- Joins a gearmotor's shaft to a bought model car wheel, and carries the wheel.
- Distances are from the gearmotor's face, outward.
- Shaft: 4 mm, 13.5 mm long, with a flat from 4 mm to its end that leaves 3.5 mm.
- Screw heads and a cover take up the first 4.4 mm.
- Wheel: a pocket for a 12 mm hexagon, 12.2 mm across flats, from 33 to 39 mm. Behind it is a 4 mm web, through which an M4 x 12 screw holds the wheel on.
- Torque: 0.27 N m steady, 1.08 N m at stall, both ways.
- Weight on the wheel: 19 N at 33 mm.
- Must come off the shaft for repairs. Dusty; 60 a year.

The wheel's pocket asks for a 12 mm hexagon, so I start from 12 mm hexagon bar and turn away what isn't needed. Brass C360 cuts cleanly, also in the small cross thread, and nickel plating protects it.

The piece runs from 5 to 39 mm, 34 mm in all, which clears the screw heads and fills the pocket. The last 8 mm stay hexagonal; the rest is turned to 11 mm.

The bore holds 8.5 mm of the shaft and is 10 mm deep, so the shaft never bottoms. An M3 set screw presses on the flat, 4.5 mm from the end, and has (11 - 4) / 2 = 3.5 mm of thread in the wall. Stall in both directions works on this screw, so it needs thread locker.

In the outer end, an M4 thread 11 mm deep takes the 8 mm of wheel screw that come through the web.

CAD program (build123d, mm):

```python
"""Wheel adaptor. z = 0 is its inner end, 5 mm from the gearmotor's face, and z runs outward. WHEEL_U and ADAPTOR_FROM count from a point 58 mm behind that face."""

from build123d import *

SHAFT_D = 4
WHEEL_U = 91
HEX_AF = 12
HEX_DEPTH = 6
ADAPTOR_FROM, ADAPTOR_D, ADAPTOR_HEX, ADAPTOR_BORE, ADAPTOR_THREAD, SET_SCREW_AT = 63, 11, 8, 10, 11, 4.5
ADAPTOR_L = WHEEL_U + HEX_DEPTH - ADAPTOR_FROM
CUT = Mode.SUBTRACT
UP = (Align.CENTER, Align.CENTER, Align.MIN)


def rod(d, start, end, mode=Mode.ADD):
    """A cylinder, or a hole, from one point to another."""
    way = Vector(end) - Vector(start)
    with Locations(Plane(start, z_dir=way)):
        Cylinder(d / 2, way.length, align=UP, mode=mode)


def turned(profile, mode=Mode.ADD):
    """A profile of (radius, z) revolved about z."""
    with BuildSketch(Plane.XZ) as section:
        Polygon(*profile, align=None)
    revolve(section.sketch, Axis.Z, mode=mode)


with BuildPart() as adaptor:
    with BuildSketch():
        RegularPolygon(HEX_AF / 2, 6, major_radius=False)
    extrude(amount=ADAPTOR_L)
    r, hexagon, top = ADAPTOR_D / 2, ADAPTOR_L - ADAPTOR_HEX, ADAPTOR_L
    turned([(SHAFT_D / 2 + 0.3, 0), (r - 0.5, 0), (r, 0.5), (r, hexagon), (7.2, hexagon), (7.2, top - 1.4), (5.8, top), (2, top), (2, top - ADAPTOR_THREAD),
            (1.65, top - ADAPTOR_THREAD), (1.65, ADAPTOR_BORE + 0.2), (SHAFT_D / 2, ADAPTOR_BORE), (SHAFT_D / 2, 0.3)], Mode.INTERSECT)
    rod(3, (0, 0, SET_SCREW_AT), (0, ADAPTOR_D, SET_SCREW_AT), CUT)  # M3 set screw on the shaft's flat

result = adaptor.part
```
